Datum: front end y = 0, centre line x = 0, underside z = 0. Sizes in mm.

- Body of an electric slider, 220 long and 52 wide; 6,000 a year, used indoors.
- Holds two hardened track bars, 2.9 x 5 in section and 219 long, on a 0.05 bond line. Ball rows run at x ±19, z 12; each bar's back lies 3.3 outside its row.
- A carriage 66 long and 37 wide runs between them, its underside at z 7.8.
- End housings: M3 at x ±22, z 4.5 and 18. Pressed 3 mm dowels at x ±12, z 3.5, sunk 7.5 at the front and 5 at the rear.
- Machine bed: M4 at x ±12, y 35, 85, 135, 185, with 7 of screw at most. A 4 H7 hole at (12, 60) and slot at (12, 160).
- Side covers stand outside x 22.8, from z 21.3 up.
- Worst load: 1,410 N down on one ball row, through contacts at 50°.

The carriage needs one section over the whole length, so the base is extruded in 6063-T6. The rail grooves are then milled, because an extruded groove would not hold a 0.05 mm bond line. They are 5.1 mm high.

Contacts at 50° turn 1,410 N down into 1,180 N outward. The wall behind each groove is 3.65 mm thick. Bent over the carriage's 66 mm, it sees about 21 MPa at the groove's lower edge.

The floor is 7 mm thick, for the bed screws. Three hollows lighten it and leave solid webs at x ±12, where bed threads, locating holes and dowels all lie. The middle of the underside is relieved by 0.4 mm, so the base stands on two strips and does not rock.

The trough is 39 mm wide, which leaves the carriage 1 mm at each side and 0.8 mm below. An upstand to z 22.5 keeps the side covers in place. Dowel holes are 2.98 mm for the press fit.

The model, in CadQuery:

```python
"""Base."""

import cadquery as cq

PITCH = {2: 0.4, 2.5: 0.45, 3: 0.5, 4: 0.7}
BASE_L, BASE_W = 220, 52
BASE_H, LEDGE_Z, LEDGE_X, FLOOR_Z, TROUGH_X = 22.5, 21, 22.7, 7, 19.5
MOUNT_X, MOUNT_PITCH = 12, 50  # M4 rows in the underside, for 7 mm of screw at most
MOUNT_HOLES = [(side * MOUNT_X, BASE_L / 2 + k * MOUNT_PITCH) for side in (-1, 1) for k in (-1.5, -0.5, 0.5, 1.5)]
PIN_D, SLOT_L = 4, 5  # H7 hole and slot that locate the base on the machine bed
BASE_PIN, BASE_SLOT = (MOUNT_X, BASE_L / 2 - MOUNT_PITCH), (MOUNT_X, BASE_L / 2 + MOUNT_PITCH)
END_SCREWS = [(x, z) for x in (-22, 22) for z in (4.5, 18)]
END_TAP = 8
DOWELS = [(-MOUNT_X, 3.5), (MOUNT_X, 3.5)]
DOWEL_D = 3
FRONT_DOWEL, REAR_DOWEL = 7.5, 5  # how deep they sit in the base
DOWEL_TIGHT = DOWEL_D - 0.02
ROW_X = 19
ROW_Z = 12
RAIL_T, RAIL_W, RAIL_GAP = 2.9, 5, 0.4  # the gap is from the ball's centre to the rail's face
BOND = 0.05  # epoxy behind and beside each rail
RAIL_BACK = RAIL_GAP + RAIL_T
GROOVE_BACK, GROOVE_W = RAIL_BACK + BOND, RAIL_W + 2 * BOND


def both_sides(half):
    return [*half, *[(-x, z, r) for x, z, r in half[::-1]]]


def oblong(x0, x1, z0, z1, r):
    """A bar with rounded corners, as long as the base."""
    bar = cq.Workplane("XZ").moveTo((x0 + x1) / 2, (z0 + z1) / 2).rect(x1 - x0, z1 - z0).extrude(-BASE_L)
    return bar.edges("|Y").fillet(r)


def drilled_depth(d, depth):
    return depth + 2 * PITCH[d]


def base_body():
    """A U with a hollow floor."""
    side, low, high, back = BASE_W / 2, ROW_Z - GROOVE_W / 2, ROW_Z + GROOVE_W / 2, ROW_X + GROOVE_BACK
    half = [(8, 0.4, 0), (8.4, 0, 0), (side, 0, 1), (side, LEDGE_Z - 1, 1), (side - 1, LEDGE_Z, 1), (LEDGE_X, LEDGE_Z, 0), (LEDGE_X, BASE_H, 0.5), (TROUGH_X, BASE_H, 0.5),
            (TROUGH_X, high, 0), (back, high, 0), (back, low, 0), (TROUGH_X, low, 0), (TROUGH_X, 8.6, 1), (17, FLOOR_Z, 1)]
    body = cq.Workplane("XZ").polyline([(x, z) for x, z, _ in both_sides(half)]).close().extrude(-BASE_L)
    for radius in (1, 0.5):
        corners = [(x, z) for x, z, r in half if r == radius]
        body = (
            body.edges("|Y")
            .filter(lambda e: any(abs(abs(e.Center().x) - x) < 0.01 and abs(e.Center().z - z) < 0.01 for x, z in corners))
            .fillet(radius)
        )
    for x0, x1 in ((-18.8, -15.5), (-7.5, 7.5), (15.5, 18.8)):  # hollows
        body = body.cut(oblong(x0, x1, 2.1, 5.3, 1))
    return body


base = (
    base_body()
    .cut(cq.Workplane("XY").pushPoints(MOUNT_HOLES).circle(2).extrude(FLOOR_Z))
    .cut(cq.Workplane("XY").pushPoints([BASE_PIN]).circle(PIN_D / 2).extrude(FLOOR_Z))
    .cut(cq.Workplane("XY").pushPoints([BASE_SLOT]).slot2D(SLOT_L, PIN_D, 90).extrude(FLOOR_Z))
)
for inward, y, depth in ((-1, 0, FRONT_DOWEL), (1, BASE_L, REAR_DOWEL)):
    end = cq.Workplane("XZ", origin=(0, y, 0))
    base = (
        base.cut(end.pushPoints(END_SCREWS).circle((3 - PITCH[3]) / 2).extrude(inward * drilled_depth(3, END_TAP)))
        .cut(end.pushPoints(END_SCREWS).circle(3 / 2).extrude(inward * END_TAP))
        .cut(end.pushPoints(DOWELS).circle(DOWEL_TIGHT / 2).extrude(inward * (depth + 1)))
    )

result = base
```
